Output shaft for the side brush of a floor robot: upright, gear above, brush below. Heights in mm from the underside of the lower bush, up positive.
- Two bronze bushes with 6.04 bores, at 0 to 6 and 6.5 to 12.5.
- The gear, 4.5 thick with a 4.91 bore, sits just above the upper bush and is pressed on last. The shaft enters from below.
- The brush is pushed on and pulled off by hand. Its hub ends at −1.15. It has a hexagon socket, 5.1 across flats, from −3.55 to −6.85, and a 6.2 bore above that.
- Two spring barbs in that bore reach in to 2.65 from the axis at about −2, and must catch.
- The push of fitting the brush must not reach the gear.
- 0.04 N m in use, 0.14 when jammed; 200 rpm; wet dust.
- 200,000 shafts a year.

Wet dust calls for stainless steel, and at 200,000 a year cold heading forms the steps without cutting. The neck and the knurl are then rolled.

The shaft is 6 mm where it runs in the bushes. Its top 4.5 mm is a knurled 5 mm end, which passes up through both bushes and grips the gear; the shoulder under it sets the gear's height.

Below the lower bush is a collar of 8.4 mm, 1 mm thick, with 0.15 mm of play. It takes the push of fitting the brush straight into the bush.

Under the collar comes a 5 mm neck, then a 6 mm bead 0.8 mm high. The barbs snap over the bead into the neck. The lowest 3.4 mm is a hexagon, 5 mm across flats, that drives the brush. A jam twists the neck to 16 × 140 / (π × 5³) = 5.7 MPa, which is very little.

The part in FreeCAD (millimetres):

```python
"""Brush shaft. Knurled for its gear. The brush goes onto the hexagon and snaps behind the bead, and the collar takes that push into the lower bush. Heights here are above the floor: the underside of the lower bush is at 22.85."""

import math

import FreeCAD as App
import Part
from FreeCAD import Vector

FACES = [2.5, 2.8, 3.2, 4.5]
END_PLAY = 0.15
SHAFT = 6
CHAMFER = 0.4
GEAR_END = 5  # the knurled end, which passes through both bushes
BRUSH_NOSE = 22.85
BRUSH_HUB = (14.2, 21.7)
BRUSH_HEX = 5
BRUSH_SHAFT_SPAN = (16, 40)
BRUSH_BEAD = (19.4, 20.2)
BRUSH_NECK = 5
BRUSH_COLLAR = 8.4


def disc(d, z0, z1):
    return Part.makeCylinder(d / 2, z1 - z0, Vector(0, 0, z0))


def hexagon(flats, z0, z1):
    r = flats / 2 / math.cos(math.pi / 6)
    corners = [Vector(r * math.cos(i * math.pi / 3), r * math.sin(i * math.pi / 3), z0) for i in range(6)]
    face = Part.Face(Part.makePolygon(corners + corners[:1]))
    return face.extrude(Vector(0, 0, z1 - z0))


(low, top), collar = BRUSH_SHAFT_SPAN, BRUSH_HUB[1]
collar_top = BRUSH_NOSE - END_PLAY

shaft = disc(SHAFT, collar_top, top - FACES[3])
gear_end = disc(GEAR_END, top - FACES[3], top)
gear_end = gear_end.makeChamfer(CHAMFER, [e for e in gear_end.Edges if e.BoundBox.ZMin > top - CHAMFER])
flange = disc(BRUSH_COLLAR, collar, collar_top)
neck = disc(BRUSH_NECK, BRUSH_BEAD[1], collar)
bead = disc(SHAFT, *BRUSH_BEAD)
brush_end = hexagon(BRUSH_HEX, low, BRUSH_BEAD[0])

result = shaft.multiFuse([gear_end, flange, neck, bead, brush_end]).removeSplitter()
Part.show(result)
```
